- Front lens of a small camera's viewfinder. With a +94 mm eyepiece about 52 mm behind it, it must give a reduced upright view of about 16 degrees to each side and 13.5 degrees up and down.
- It closes an opening of 13 x 11 mm, corner radius 0.8 mm, in a front wall 1.4 mm thick. Datum: centre of the opening, on the wall's inner face.
- An arm slides past inside, its lower edge 7.15 mm above the centre. The viewing tunnel starts 6.6 mm behind the wall's inner face.
- Fingers and pocket grit touch the front.
- Production: 200,000 a year.

An upright, reduced view through a positive eyepiece calls for a negative front lens. The eyepiece must look at the image that this lens forms in front of itself, so about -33 mm suits the 52 mm spacing: 33 + 52 = 85 mm, just inside the eyepiece's 94 mm.

I mould it in acrylic with optical polish. The front is flat, easy to wipe, and lies 0.2 mm below the wall's face, out of the way of grit. The back is hollowed to a 16 mm radius: 16/0.49 gives the 33 mm.

A plug of 12.9 x 10.9 mm fills the opening. Behind it a 16 x 14 mm flange is glued to the wall; its top edge stays 0.15 mm under the sliding arm. The flange is up to 2.2 mm thick and the centre 1.5 mm. The gate sits on the flange's side, outside the view.

The part in OpenSCAD (millimetres):

```openscad
// Finder lens. Plano-concave, -33 mm.

$fn = 96;

FINDER = [13, 11];

spigot_height = 1.2;
spigot_clearance = 0.1;
flange_height = 2.2;
flange_margin = 3;  // both sides together

hollow_radius = 16;
hollow_center = 16.3;
hollow_angle = 32;  // half angle of the cap, reaches past the flange

eps = 0.01;

// Plate with rounded corners, rising from y = 0
module plate(size, height, radius) {
    rotate([-90, 0, 0])
        linear_extrude(height)
            offset(r = radius)
                square([size[0] - 2 * radius, size[1] - 2 * radius], center = true);
}

module spigot() {
    translate([0, -spigot_height, 0])
        plate([for (s = FINDER) s - spigot_clearance], spigot_height + eps, 0.8);
}

module flange() {
    plate([for (s = FINDER) s + flange_margin], flange_height, 1);
}

// Spherical cap, its pole towards -y
module hollow() {
    translate([0, hollow_center, 0])
        rotate([-90, 0, 0])
            rotate_extrude($fn = 192)
                polygon(concat(
                    [[0, -hollow_radius * cos(hollow_angle)]],
                    [for (a = [0 : 2 : hollow_angle])
                        hollow_radius * [sin(a), -cos(a)]]
                ));
}

difference() {
    union() {
        spigot();
        flange();
    }
    hollow();
}
```
